This plate is the base of a small quadcopter; everything else is fixed to it. Datum: craft centre, nose toward -y, sizes in mm.

- Below: four arms at 45 degrees to the axes, each with M2 screws from underneath at 7.0 and 15.5 from the centre. Each arm tip, 71 out, lifts with 1.6 N. Owners change arms, so no loose nuts inside.
- Above: four posts, 4 across, on M2 screws at (±9, -25) and (±9, 39.5). A circuit board sits 2.5 above the plate, on M2 screws at (±18.0, 0) and (0, ±18.0).
- Two upright camera cheeks stand in it on tabs 6.4 long and 1.5 thick, at x ±8.75, centred on y -33.9. The camera between them tilts about an axis at y -36.0, 7.05 above the plate. Its lens, 9.7 across, swings 33 degrees down from level before it meets the plate's nose.
- Two battery leads, 2.3 across, and a 6.3 capacitor lie along the middle at y 30. Anchor them there against a pull.

Dry outdoor use, with crashes. We need 10,000 a year.

All the interfaces lie in one plane, so a flat sheet does the job: 1.5 mm phenolic laminate, routed with a 1.5 mm cutter.

The arm screws need fixed threads. I press knurled M2 nuts into 3.2 mm holes from above. An arm lifting at 71 mm bears on the plate's edge at 19 mm and pulls its inner screw down with 1.6 x 52 / 12 = 6.9 N, which draws the nut's flange onto the plate. The flange takes 1.0 of the 2.5 mm under the board.

Post and board screws get 2.2 mm holes. Pointed ears at the sides carry the outer board screws, with 2.4 mm of laminate round the holes.

The cheek slots are 7.5 x 1.6 mm with round ends, which a tab's corners just meet, so the cheek can't rattle.

In the tail, two long slots leave a 6.1 mm strip. Notches narrow it to 3.8 mm at y 30, where a cable tie round leads, capacitor and strip can't slide.

The part in build123d (millimetres):

```python
"""Bottom plate."""

from math import cos, radians, sin, sqrt
from build123d import *

M2_CLEAR = 2.2
PRESS_NUT_D = 3.2
PLATE_T = 1.5
ARM_ANGLES = (135, 225, 45, 315)  # rear right, front right, rear left, front left
ARM_SCREWS = (7.0, 15.5)  # along the arm
NOSE = [(0, -36, 8.5), (9.85, -42.9, 1.5), (13.5, -19.3, 3)]
POST_X = 9.0
POST_YS = (-25.0, 39.5)
POSTS = [(side * POST_X, y) for y in POST_YS for side in (-1, 1)]
STACK_R = 25.5 / sqrt(2)  # 25.5 x 25.5 mm board pattern, turned 45 degrees
STACK_HOLES = [(STACK_R, 0), (0, STACK_R), (-STACK_R, 0), (0, -STACK_R)]
BOTTOM_HALF = [*NOSE, (11.6, -15.3, 1), (15.9, -11, 2), (13.9, -9, 0.8), (23, 0, 3.5), (13.9, 9, 0.8), (15.9, 11, 2), (11.3, 15.6, 2),
               (11.3, 41.8, 2.2), (5, 41.8, 2), (0, 39, 4)]
WINDOW_HALF = [(3.7, -34.8, 1.5), (5.5, -33, 1.5), (5.5, -28.3, 1.5)]
TAIL_SLOT_X, TAIL_SLOT_W, TAIL_SLOT_YS = 4.8, 3.5, (22, 37.5)
TIE_Y, TIE_NOTCH_L, TIE_NECK = 30.0, 3.6, 3.8  # the lead tie sits in two notches of the strip between the tail slots
CHEEK_GAP = 16.0
TAB_Y = -33.9
TAB_SLOT_W = 1.6
TAB_SLOT_L = 7.5
CHEEK_X = (CHEEK_GAP + PLATE_T) / 2
TIE_W = 1.8


def rounded(corners):
    """A face inside corners (x, y, radius)."""
    with BuildSketch(mode=Mode.PRIVATE) as sketch:
        with BuildLine():
            FilletPolyline(*[c[:2] for c in corners], radius=[c[2] for c in corners], close=True)
        make_face()
    return sketch.sketch


def both_sides(half):
    """The corners of a half outline and their mirror images in x = 0."""
    return [*half, *[(-x, y, r) for x, y, r in reversed(half) if x]]


def polar(r, angle, across=0.0):
    """The point r along a direction and across to its left."""
    a = radians(angle)
    return r * cos(a) - across * sin(a), r * sin(a) + across * cos(a)


def nose_openings():
    """The window under the camera and the slots for the cheeks' tabs."""
    with BuildSketch(mode=Mode.PRIVATE) as sketch:
        add(rounded(both_sides(WINDOW_HALF)))
        with Locations((-CHEEK_X, TAB_Y), (CHEEK_X, TAB_Y)):
            SlotOverall(TAB_SLOT_L, TAB_SLOT_W, rotation=90)
    return sketch.sketch


ARM_HOLES = [polar(r, angle) for angle in ARM_ANGLES for r in ARM_SCREWS]

with BuildPart() as plate:
    with BuildSketch():
        add(rounded(both_sides(BOTTOM_HALF)))
        add(nose_openings(), mode=Mode.SUBTRACT)
        with Locations(*[(side * TAIL_SLOT_X, sum(TAIL_SLOT_YS) / 2) for side in (-1, 1)]):
            SlotOverall(TAIL_SLOT_YS[1] - TAIL_SLOT_YS[0], TAIL_SLOT_W, rotation=90, mode=Mode.SUBTRACT)
        with Locations(*[(side * (TIE_NECK + TAIL_SLOT_W) / 2, TIE_Y) for side in (-1, 1)]):
            RectangleRounded(TAIL_SLOT_W, TIE_NOTCH_L, (TIE_NOTCH_L - TIE_W) / 2, mode=Mode.SUBTRACT)
        with Locations(*POSTS, *STACK_HOLES):
            Circle(M2_CLEAR / 2, mode=Mode.SUBTRACT)
        with Locations(*ARM_HOLES):
            Circle(PRESS_NUT_D / 2, mode=Mode.SUBTRACT)
    extrude(amount=PLATE_T)

result = plate.part
```
